The battery of a small quadcopter rides on this plate, 300 of which are needed yearly.

Datum: craft centre, x across, y toward the tail, in mm.
- Eight M3 posts carry it at (±12.2, -68.5), (±12.2, ±30) and (±12.2, 73).
- The pack is 42 wide and 480 g. It sits on six rubber strips, 6 x 18, centred at (±12.5, -54.5), (±17.5, 0) and (±17.5, 44). A hard landing makes it press with 140 N.
- A strap 20 wide passes round pack and plate at y = 44.
- Two camera plates, 1.52 thick, locate from below with tabs 6 long at (±11.06, -61.5), and are drawn up by M2 screws at (±11.06, -42.5).
- The camera between them pivots at y = -56, 14 below the plate, and looks up to 40 degrees.
- Screw tips end 0.3 below the plate at (±15.25, ±15.25).
- A power plug lies just under the plate from (5.3, 83.4) rearward and must not lift out.

I start from the pack. Where the strap passes, the plate is 42 mm wide, the same as the pack, so the strap runs straight down. The edge there is straight for 21 mm, enough for its 20 mm.

The plate is laser-cut 6061-T6, 1.9 mm thick and anodised. At the middle pads, vents leave two rails 7 mm wide that span 60 mm between posts. If the six pads share 140 N, each takes 23 N. The moment is 23 x 60 / 4 = 345 N mm on 4.2 mm³, or 82 MPa, well under the alloy's yield of about 275 MPa.

In front, a notch 16.6 mm wide runs back to y = -58 and opens the view of a raised camera, with a horn on each side for the front posts. Holes of 4 mm lie over the four screw tips, so a flexing plate doesn't touch them. At the rear, a tongue reaches over the power plug and shuts its pocket.

CAD program (build123d, mm):

```python
"""Top plate."""

import functools
from build123d import *

TOP_T = 1.9
CHEEK_T = 1.52
M3_HOLE = 3.2
M2_HOLE = 2.2
STANDOFF_X = 12.2
NOSE_Y = -68.5
MIDDLE_Y, TAIL_Y = 30, 73  # standoffs in front of and behind the stack
STACK = 30.5  # 30.5 x 30.5 stack pattern, M3
TOP_SIDE = [(8.3, -58, 8.2), (8.3, -72.3, 3.7), (16, -72.3, 3.7), (16, -36, 20), (21, -14, 8), (21, 14, 8), (16.5, 25, 8), (21, 33, 3), (21, 56, 3), (15.5, 62, 6), (16, 77, 3.8)]
TOP_TONGUE = [(8.5, 77, 2), (12, 97, 3), (3.5, 98.5, 3), (-0.5, 77, 4)]  # keeps the power plug in its pocket
ROTORS = [("front right", 1, -1, 1, 175), ("front left", -1, -1, -1, 35), ("rear left", -1, 1, 1, -85), ("rear right", 1, 1, -1, -57.5)]
CAMERA_W = 20
FRICTION_T = 0.3
CHEEK_X = CAMERA_W / 2 + FRICTION_T
TAB_Y = -61.5
TAB_L = 6
TAB_PLAY = 0.16
CAGE_Y = -42.5
CORNERS = [(side, end) for _, side, end, _, _ in ROTORS]


def square(pitch, y=0):
    return [(side * pitch / 2, y + end * pitch / 2) for side, end in CORNERS]


def pair(x, y):
    return [(-x, y), (x, y)]


STACK_BOLTS = square(STACK)
FRONT_POSTS = pair(STANDOFF_X, NOSE_Y)
MIDDLE_POSTS, TAIL_POSTS = pair(STANDOFF_X, -MIDDLE_Y) + pair(STANDOFF_X, MIDDLE_Y), pair(STANDOFF_X, TAIL_Y)
POSTS = MIDDLE_POSTS + TAIL_POSTS
TAB_SLOTS, CAGE_BOLTS = (pair(CHEEK_X + CHEEK_T / 2, y) for y in (TAB_Y, CAGE_Y))


def outline(corners):
    """A polygon through (x, y, radius) corners."""
    with BuildSketch() as sketch:
        Polygon(*[corner[:2] for corner in corners], align=None)
        for x, y, *radius in corners:
            if radius and radius[0]:
                fillet(sketch.vertices().sort_by_distance((x, y, 0))[0], radius[0])
    return sketch.sketch


def shifted(corners, x=0, y=0, mirrored=False):
    return [(x + (-a if mirrored else a), y + b, *rest) for a, b, *rest in corners]


TOP_HOLES = {M3_HOLE: FRONT_POSTS + POSTS, M2_HOLE: CAGE_BOLTS, 4: STACK_BOLTS}  # the last clear the stack screws' tips
TAB_SLOT = (CHEEK_T + TAB_PLAY, TAB_L + TAB_PLAY, 0.2)


@functools.cache
def make_top_plate():
    with BuildPart() as plate:
        extrude(outline(TOP_SIDE + TOP_TONGUE + shifted(TOP_SIDE[::-1], mirrored=True)), TOP_T)
        with BuildSketch():
            for d, places in TOP_HOLES.items():
                with Locations(*places):
                    Circle(d / 2)
            with Locations(*TAB_SLOTS):
                RectangleRounded(*TAB_SLOT)
            for y, width, length in ((-41, 15, 22), (0, 22, 47), (0, 28, 22), (30.5, 15, 8), (47, 28, 19), (64, 17, 9)):  # vents
                with Locations((0, y)):
                    RectangleRounded(width, length, 3)
        extrude(amount=TOP_T, mode=Mode.SUBTRACT)
    return plate.part


result = make_top_plate()
```
